Please design the shaft between a toy robot's wheel and its gears. It turns at 98 rpm in grease and must let the gear slip at about 0.16 N m. Datum: the gear case's inner face, which stops the shaft from being pulled out; outward is plus.

- Case bore: 9.95 mm, 0 to +3.8.
- Body sleeve round the shaft: 9.75 mm bore at its mouth, at +16.8, widening inward.
- Cover bore: 5.75 mm, −18 to −21.55, closed at the end.
- Output gear: 6.85 mm bore, −4.8 to −2. Its outer face is recessed, 14.8 mm wide, with twelve radial 45 degree V grooves between radii of 4.2 and 7 mm.
- Spring: 7 mm inside, −4.8 to −16, pressing the gear outward with 17 N. A push-on washer for a 6 mm shaft holds it.
- Wheel: hexagonal socket, 8.1 mm across flats, from +17.1 to +23.1; 2.3 mm tapping screw.

The wheel pulls outward with 90 N, or pushes up with 100 N at +23. 200,000 a year.

One moulding in acetal does the work of journal, clutch half and wheel seat. Acetal slides well in the ABS bores, but on the gear, which is acetal too, it needs the grease.

The flange carries twelve dogs with 45 degree flanks, between radii of 4.4 and 6.8 mm. At 17 N and a mean radius of 5.6 mm they ride out at 95 N mm without friction, and at about 160 N mm with friction of 0.25. The grease must be chosen for that.

The flange is 1.75 mm thick, and a 90 N pull shears its root at 90/(π × 9.8 × 1.75) = 1.7 MPa. The main journal tapers from 9.8 mm at the flange to 9.47 mm at +16.8, so it has 0.28 mm of play in the sleeve's mouth. Under 100 N the shaft tilts in its play and lands on the mouth of the body's sleeve, 6.2 mm inward of the load. Of the 620 N mm there, about 320 N mm reach the guide beside the flange, which is 6.7 mm wide with a 3.1 mm core and bends at about 11 MPa. Held by case and cover alone, it would bend at about 53 MPa, close to acetal's yield, so the sleeve must stay a close fit.

Inward of the flange the shaft steps down from guide to washer seat to a 5.6 mm end journal, so gear, spring and washer go on from that end. A long core keeps the walls from sinking and meets the screw's pilot hole.

The part in build123d (millimetres):

```python
"""Axle. From its inner end: a journal, the retainer's seat, the guide for spring and gear, the flange with its dogs, the main journal and the wheel's hexagon.
z points outward from the output gear's inner face, which lies 4.8 mm inward of the brief's datum. SLEEVE_END and the sizes in _X are measured from the robot's middle."""

import math
from build123d import *

SLEEVE_END = 46.4
PILOT = 1.9
PILOT_DEPTH = 8.5
CASE_WALL = 1.4
CASE_X = 31
END_PLAY = 0.15
OUTPUT_X = 24.8
AXLE_X = 8.2
STUB_D = 5.6
STUB_L = 3.6
GUIDE_D = 6.4
SHAFT_D = 9.8
AXLE_CORE = 3.5
HEX_AF = 8
HEX_L = 6
HUB_X = SLEEVE_END + 0.3
DOGS = 12
DOG_H = 0.8
DOG_TIP = 0.5
DOG_IN = 4.4
DOG_OUT = 6.8
DOG_X = 27.7
CLUTCH_X = 13.6
RETAINER_BORE = 6
RETAINER_H = 1.1
SIDE = Plane.YZ
PLAN = Plane.XY


def slope(degrees):
    return math.tan(math.radians(degrees))


def both_sides(half):
    """The left half of an outline, with its mirror image."""
    return half + [(-u, v) for u, v in half[::-1] if u]


def outset(points, by):
    """The polygon with every side moved outward."""
    turn = math.copysign(1, sum(a[0] * b[1] - a[1] * b[0] for a, b in zip(points, points[1:] + points[:1])))
    normals = [Vector(b[1] - a[1], a[0] - b[0]).normalized() * turn for a, b in zip(points, points[1:] + points[:1])]
    return [tuple(Vector(p) + (m + n) * (by / (1 + m.dot(n))))[:2] for p, m, n in zip(points, normals[-1:] + normals, normals)]


def prism(plane, points, start, end, draft=0, radius=0, grow=0):
    """The outline, true to size at start, drawn to end along the plane's normal and narrowing by the draft."""
    def ring(at, by):
        with BuildLine(plane.offset(at)) as line:
            if radius:
                FilletPolyline(*outset(points, by), radius=radius, close=True)
            else:
                Polyline(*outset(points, by), close=True)
        return line.wire()
    if not draft:
        return Solid.extrude(Face(ring(start, grow)), plane.z_dir * (end - start))
    return Solid.make_loft([ring(start, grow), ring(end, grow - abs(end - start) * slope(draft))], ruled=True)


def peg(plane, at, d, start, end, draft=0.5):
    """A round boss or core pin, d across at start and narrowing toward end."""
    way = plane.z_dir * math.copysign(1, end - start)
    base, length = Plane(plane.from_local_coords((*at, start)), x_dir=plane.x_dir, z_dir=way), abs(end - start)
    return Solid.make_cone(d / 2, d / 2 - length * slope(draft), length, base) if draft else Solid.make_cylinder(d / 2, length, base)


def pilot_hole(plane, at, start, end):
    """For a thread-forming screw that enters at start."""
    way = math.copysign(1, end - start)
    return peg(plane, at, PILOT, start, end, 0.55) + peg(plane, at, PILOT + 1.4, start - way * 0.4, start + way * 0.35, 45)


def common(first, *others):
    with BuildPart() as shared:
        add(first)
        for other in others:
            add(other, mode=Mode.INTERSECT)
    return shared.part


def around(shape, count, start=0):
    return [shape.rotate(Axis.Z, start + 360 * k / count) for k in range(count)]


def regular(radius, sides, start=0):
    return [tuple(Vector(radius, 0).rotate(Axis.Z, start + 360 * k / sides))[:2] for k in range(sides)]


def dogs(height, inner, outer):
    """Radial ribs with flanks at 45 degrees, under the axle's flange; z is measured from the output gear's inner face."""
    foot, half = DOG_X - OUTPUT_X, DOG_TIP / 2 + DOG_H
    return around(prism(SIDE, both_sides([(half - height, foot - height), (half, foot)]), inner, outer), DOGS)


start, step, flange, back, hub = (x - OUTPUT_X for x in (AXLE_X, CLUTCH_X - RETAINER_H / 2, DOG_X, CASE_X - CASE_WALL - END_PLAY, HUB_X))
neck, end, lean = start + STUB_L, hub + HEX_L, slope(0.55)
with BuildPart() as axle:
    with BuildSketch(Plane.XZ):
        Polygon((0, start), (STUB_D / 2 - 0.3, start), (STUB_D / 2 - STUB_L * lean, start + 0.3), (STUB_D / 2, neck), (RETAINER_BORE / 2, neck + 0.3),
                (RETAINER_BORE / 2, step), (GUIDE_D / 2, step), (GUIDE_D / 2 + (flange - step) * lean, flange), (DOG_OUT + 0.1, flange), (DOG_OUT + 0.1, back),
                (SHAFT_D / 2, back), (SHAFT_D / 2 - (hub - back) * lean, hub), (0, hub), align=None)
    revolve(axis=Axis.Z)
    add(dogs(DOG_H, DOG_IN, DOG_OUT))
    add(common(prism(PLAN, regular((HEX_AF + 0.1) / math.sqrt(3), 6), hub, end, 0.6), peg(PLAN, (0, 0), HEX_AF - 0.6, end, hub, -40)))
    add([peg(PLAN, (0, 0), AXLE_CORE, start, end - PILOT_DEPTH, 0.55), pilot_hole(PLAN, (0, 0), end, end - PILOT_DEPTH)], mode=Mode.SUBTRACT)

result = axle.part
```
